- Number: 1,200 a year, two in each robot.
- Job: carries a robot's lower arm, or its crank, at the shoulder, and drives it from a gear wheel.
- Datum: face against the arm at z = 0; the shaft runs outward.
- Arm: ten M16 screws on a 112 mm circle; a 70 mm centring sleeve enters 24 mm.
- Seal lip: 196.5 mm, between z = 9 and 24.
- Taper roller bearings: 200 mm bore, z = 26 to 77; 80 mm bore, z = 156 to 185, with a 1 mm shim between it and the step at z = 155.
- Gear wheel: bore 90 mm, rests at z = 77; ten M12 screws and two 16 mm dowels on a 150 mm circle.
- Load: 5 kN m peak; 33 kN tooth force at z = 95.
- Swings through 165 degrees with the arm and up to 190 with the crank; oil outside the seal, dust inside.

Torque enters at the wheel and leaves at the arm 77 mm away, so the shaft is a short thick disc with a slim tail for the outer bearing. It is turned from 42CrMo4, which takes the threads' preload and can be hardened locally.

The tooth force bends the tail most where it leaves the disc. The outer bearing takes about 12.5 kN there, 93 mm away: 1.16 kN m on 90 mm makes 16 MPa. Its size therefore follows the bearings.

The seal's track is induction hardened and ground, since dust at the lip would score soft steel. Bearing seats are 200.03 and 80.02 mm, for a press fit. The M16 threads are 30 mm deep, the M12 threads 24. The dowels carry torque together with the screws, so their holes are ground to a position of 0.01 mm. A 64 mm bore continues behind the sleeve's seat to z = 60.

The model, in build123d:

```python
"""Output shaft."""

import math
from typing import NamedTuple
from build123d import *

def polar(r, angle, about=(0, 0)):
    return (about[0] + r * math.cos(math.radians(angle)), about[1] + r * math.sin(math.radians(angle)))


def ring(pitch_circle, count, start=0):
    return [polar(pitch_circle / 2, start + 360 * k / count) for k in range(count)]


PITCH = {4: 0.7, 5: 0.8, 6: 1, 8: 1.25, 10: 1.5, 12: 1.75, 16: 2, 20: 2.5}
OUT_FACE = 140
WHEEL_LEVEL = 217
ARM_BOLTS = ring(112, 10)
WHEEL_BOLTS = ring(150, 10, 18)
WHEEL_DOWELS = ring(150, 2)
WHEEL_DOWEL = (16, 40)
PILOT_D, PILOT_DEPTH = 70, 24
DOWEL_IN_WHEEL = 14  # the wheel shuts its dowels in
OUTPUT_SHAFT = [(0, 60), (64, 60), (64, PILOT_DEPTH), (PILOT_D, PILOT_DEPTH), (PILOT_D, 0, 1), (196.5, 0, 1.5), (196.5, 24), (200.03, 26), (200.03, 77, 1),
                (89.98, 77), (89.98, 97), (88, 99), (88, 155), (80.02, 155), (80.02, 184, 1), (0, 184)]
X, Y, Z = Vector(1, 0, 0), Vector(0, 1, 0), Vector(0, 0, 1)
VIEW = {"x": Plane.YZ, "y": Plane.XZ, "z": Plane.XY}  # outlines across x are (y, z), across y (x, z), across z (x, y)


def place(origin, z_dir, x_dir=None):
    return Plane(origin, x_dir=x_dir, z_dir=z_dir).location


def spots(way, level, points=((0, 0),), within=Location()):
    """Places on the face that looks toward `way` ("+z", "-y", ...), each with its Z out of the work."""
    axis, sign = way[1], 1 if way[0] == "+" else -1
    normal = {"x": X, "y": Y, "z": Z}[axis]
    return [within * place(VIEW[axis].from_local_coords(tuple(p)) + normal * level, normal * sign, VIEW[axis].x_dir) for p in points]


def contour(profile):
    """A turned section as (radius, height) points, with its chamfers."""
    points, out = [Vector(p[0] / 2, p[1]) for p in profile], []
    for k, (p, given) in enumerate(zip(points, profile)):
        size = given[2] if len(given) > 2 else 0
        out += [p + (q - p).normalized() * size for q in (points[k - 1], points[(k + 1) % len(points)])] if size else [p]
    return [(p.X, p.Y) for p in out]


def half_section(profile):
    return Face(Wire.make_polygon([(r, 0, z) for r, z in contour(profile)]))


def turned(profile, at=Location()):
    with BuildPart() as body:
        revolve(half_section(profile), Axis.Z)
    return body.part.moved(at)


class Holes(NamedTuple):
    """Drilled holes; kind: "plain", "fixture", "countersunk", "reamed", "tapped" (blind) or "tapped through"; sink: a counterbore (d, depth, height cleared above)."""
    at: list
    d: float
    depth: float
    kind: str = "plain"
    sink: tuple = None
    fine_pitch: float = None

    @property
    def heads(self):
        return [p * Pos(0, 0, -self.sink[1] if self.sink else 0) for p in self.at]

    def solids(self):
        wide, deep, above = self.sink or (self.d, 0, 0)
        cone = (wide - self.d) / 2 * math.tan(math.radians({"fixture": 31, "countersunk": 45}.get(self.kind, 0)))
        top = [(0, above), (wide, above), (wide, -deep), (self.d, -deep - cone)] if self.sink else [(0, 0), (self.d, 0)]
        core, end = (self.d - PITCH[self.d], self.depth + 3 * PITCH[self.d]) if self.kind == "tapped" else (0, self.depth)
        tool = turned([*top, (self.d, -self.depth), *([(core, -self.depth), (core, -end)] if core else []), (0, -end)])
        return [tool.moved(p) for p in self.at]


def tapped(at, size, depth, sink=None):
    return Holes(at, size, depth, "tapped", sink)


def machine(cuts):
    for cut in cuts.values():
        add(cut.solids(), mode=Mode.SUBTRACT)


def wheel_seat(level):
    return dict(wheel_bolts=tapped(spots("+z", level, WHEEL_BOLTS), 12, 24),
                wheel_dowels=Holes(spots("+z", level, WHEEL_DOWELS), WHEEL_DOWEL[0], WHEEL_DOWEL[1] - DOWEL_IN_WHEEL, "reamed"))


OUTPUT_SHAFT_CUTS = dict(arm_bolts=tapped(spots("-z", 0, ARM_BOLTS), 16, 30), **wheel_seat(WHEEL_LEVEL - OUT_FACE))
profile = OUTPUT_SHAFT
cuts = OUTPUT_SHAFT_CUTS

with BuildPart() as piece:
    revolve(half_section(profile), Axis.Z)
    machine(cuts)

result = piece.part
```
